Needed: the underside of a toy robot's right forearm, 200,000 a year. It closes against an upper half shell, 14 mm across, along a level plane through the forearm's axis.

All sizes run from the point where shoulder axis and forearm axis cross.

1. The upper half brings two 4.4 mm posts with 1.8 mm pilot holes, one at this point and one 17 mm ahead. Both end 2.1 mm below the plane.
2. The first post passes through the shoulder's flat tongue, 4.2 mm thick and centred on the plane. The tongue must be supported from below. Its 9 mm journal starts 5.5 mm inboard, and the body's boss ends 10 mm inboard.
3. A claw turns in the front end, 27.5 mm ahead, on a 7.5 mm journal. Its 10.6 mm head begins 2.3 mm behind the end, followed by a ring that wants an 11 mm bore.
4. The halves must not shift sideways when a child bends the arm.
5. No fastener may show from above.

Fasteners out of sight from above means that they enter here, from below. The half shell is injection moulded in ABS, 14 mm across with 1.5 mm walls to match its partner.

Two tubes, 7.3 mm across at their tips, rise from the skin. The first ends 2.1 mm below the split, so it carries both the tongue's underside and the end of the post that comes through it. The second rises to the split itself and has a socket of 4.55 mm, 2.1 mm deep. The 4.4 mm post drops into it and keeps the halves from shifting there. The first screw, with 0.15 mm of play all round in its 2.5 mm hole, keeps them from turning about that post.

Each tube has a 1.4 mm floor under its post and a 4.9 mm well for the screw's head. A 2.2 x 6.5 tapping screw then has 5.1 mm in the post, and its head lies inside the arm's outline.

At the front, a 2.2 mm end wall with a 7.7 mm hole lets the claw turn. The ring's bore behind it is eased at the split. A 12 mm collar reaches to the body's boss.

The part in build123d (millimetres):

```python
"""Arm bottom right."""

import math
from functools import cache
from build123d import *

THIN_WALL = 1.5
CORE_DRAFT = 0.5  # ribs, posts and wells
PLAY = 0.1
RUN = 0.15  # play of the socket round the other shell's post
RING_W = 1.85
RING_LEAD = 0.35
CLEAR_D = 2.5
POST_D = 4.4
WELL_D, WELL_WALL, WELL_FLOOR = 4.9, 1.2, 1.4
BOSS_X = 26.5
ARM_X = 36.5
ARM_D, ARM_BACK, ARM_L, ARM_RING_Y, ARM_COLLAR_D = 14, 2.3, 27.5, -15.5, 12
STUB_D = 9
TONGUE_T = 4.2
ARM_SCREWS, WRIST_WALL, WRIST_D, WRIST_R = [(0, 0), (0, -17)], 2.2, 7.5, 0.3
WRIST_BORE = ARM_D - 2 * THIN_WALL
WRIST_HEAD_T = 1.4


def tan(angle):
    return math.tan(math.radians(angle))


def level(axis, height):
    """The sketch plane across an axis. Its coordinates are (y, z) for X, (x, z) for Y and (x, y) for Z."""
    return {"X": Plane.YZ.offset(height), "Y": Plane.XZ.offset(-height), "Z": Plane.XY.offset(height)}[axis]


def outline(circles, inset=0.0):
    """Arcs and tangents round (u, v, radius) circles, anticlockwise. A negative radius is a hollow corner."""
    rings = [(Vector(u, v), r - inset) for u, v, r in circles]
    runs = []
    for (a, ra), (b, rb) in zip(rings, rings[1:] + rings[:1]):
        out = (b - a).normalized().rotate(Axis.Z, -math.degrees(math.acos((ra - rb) / (b - a).length)))
        runs.append((a + out * ra, b + out * rb, out.rotate(Axis.Z, 90)))
    edges = []
    for (_, start, way), (end, onward, _) in zip(runs[-1:] + runs, runs):
        edges += [Edge.make_tangent_arc(start, way, end), Edge.make_line(end, onward)]
    return Wire(edges)


def tapered(axis, circles, *rows):
    """The outline lofted through (height, inset) rows."""
    return Solid.make_loft([level(axis, height) * outline(circles, inset) for height, inset in rows], ruled=True)


def block(x0, x1, y0, y1, z0, z1):
    return Solid.make_box(abs(x1 - x0), abs(y1 - y0), abs(z1 - z0), Plane((min(x0, x1), min(y0, y1), min(z0, z1))))


def turned(axis, at, *rows):
    """A body of revolution through (height, diameter) rows."""
    way = -1 if axis == "Y" else 1
    corners = [(0, 0, way * rows[0][0]), *[(d / 2, 0, way * height) for height, d in rows], (0, 0, way * rows[-1][0])]
    return level(axis, 0).location * Location(at) * Solid.revolve(Face(Wire.make_polygon(corners)), 360, Axis.Z)


def pin(axis, at, d, start, end):
    return turned(axis, at, (start, d), (end, d))


def post(axis, at, tip, root, d=POST_D, angle=CORE_DRAFT):
    return turned(axis, at, (tip, d), (root, d + 2 * abs(tip - root) * tan(angle)))


def bore(axis, at, mouth, floor, d, taper=0.0):
    """A cored hole with a lead-in."""
    way = math.copysign(1, floor - mouth)
    return turned(axis, at, (mouth - way * 0.05, d + 0.7), (mouth + way * 0.3, d), (floor, d - taper))


def split_bore(axis, at, d, start, end):
    """A bore across a seam, eased at the seam so that it closes over a rubber ring without pinching it."""
    a, b = [(at[0] + way * (d / 2 + RING_LEAD - 0.2), at[1], 0.2) for way in (1, -1)]
    return tapered(axis, [a, (*at, d / 2), b, (*at, d / 2)], (start, 0), (end, 0))


def well_tube(axis, at, end, mouth):
    """The tube of a screw well. The other piece's post bears on its end, or on the floor of a socket sunk into it."""
    return post(axis, at, end, mouth, WELL_D + 2 * WELL_WALL)


def well(axis, at, end, mouth):
    way = math.copysign(1, mouth - end)
    seat = end + way * WELL_FLOOR
    return turned(axis, at, (end - way * 0.1, CLEAR_D), (seat, CLEAR_D), (seat, WELL_D), (mouth, WELL_D + 2 * abs(mouth - seat) * tan(CORE_DRAFT)))


def within(skin, *features):
    """Ribs and posts, trimmed where they run into a wall."""
    return [solid for feature in features for solid in (feature & skin).solids()]


ARM_COLLAR_X = BOSS_X + 0.02 - ARM_X
WRIST_HEAD_Y = WRIST_WALL + PLAY  # from the forearm's end
WRIST_RING_Y = WRIST_HEAD_Y + WRIST_HEAD_T
WRIST_BEAD_Y = WRIST_RING_Y + RING_W


def capsule(inset=0.0):
    r = ARM_D / 2 - inset
    front, bevel = -ARM_L + (WRIST_WALL * inset / THIN_WALL), 2 - 1.15 * inset
    ring = [] if inset else [(r, ARM_RING_Y + 0.35), (r - 0.3, ARM_RING_Y), (r, ARM_RING_Y - 0.35)]
    with BuildPart() as body:
        with BuildSketch():
            with BuildLine():
                Polyline((r, ARM_BACK), *ring, (r, front + 1.1 * bevel), (r - bevel, front), (0, front), (0, ARM_BACK + r))
                RadiusArc((0, ARM_BACK + r), (r, ARM_BACK), r)
            make_face()
        revolve(axis=Axis.Y)
    return body.part.rotate(Axis.Y, 90)


def arm_bores():
    d, inside = WRIST_D + 2 * PLAY, WRIST_WALL - ARM_L
    wrist = turned("Y", (0, 0), (-60, d + 2 * WRIST_R), (-ARM_L, d + 2 * WRIST_R), (WRIST_R - ARM_L, d), (inside - WRIST_R, d), (inside + 1, d + 2 * WRIST_R + 2))
    return [pin("X", (0, 0), STUB_D + PLAY, -30, -2), wrist, split_bore("Y", (0, 0), WRIST_BORE, WRIST_RING_Y - 0.3 - ARM_L, WRIST_BEAD_Y + 0.3 - ARM_L)]


def arm_shell(half):
    with BuildPart() as shell:
        add(capsule())
        add(pin("X", (0, 0), ARM_COLLAR_D, ARM_COLLAR_X, 0))
        add(capsule(THIN_WALL), mode=Mode.SUBTRACT)
        add(arm_bores(), mode=Mode.SUBTRACT)
        add(block(-20, 20, -40, 20, 0, -half * 20), mode=Mode.SUBTRACT)
    return shell.part


@cache
def make_arm_bottom_left():
    with BuildPart() as shell:
        add(arm_shell(-1))
        add(within(capsule(0.7), *[well_tube("Z", at, end, -8) for at, end in zip(ARM_SCREWS, (-TONGUE_T / 2, 0))]))
        add(bore("Z", ARM_SCREWS[1], 0, -TONGUE_T / 2, POST_D + RUN), mode=Mode.SUBTRACT)  # locates the other shell's post
        add([well("Z", at, -TONGUE_T / 2, -8) for at in ARM_SCREWS], mode=Mode.SUBTRACT)
    return shell.part


part = make_arm_bottom_left()

with BuildPart() as other:
    add(mirror(part, Plane.YZ, mode=Mode.PRIVATE))

result = other.part
```
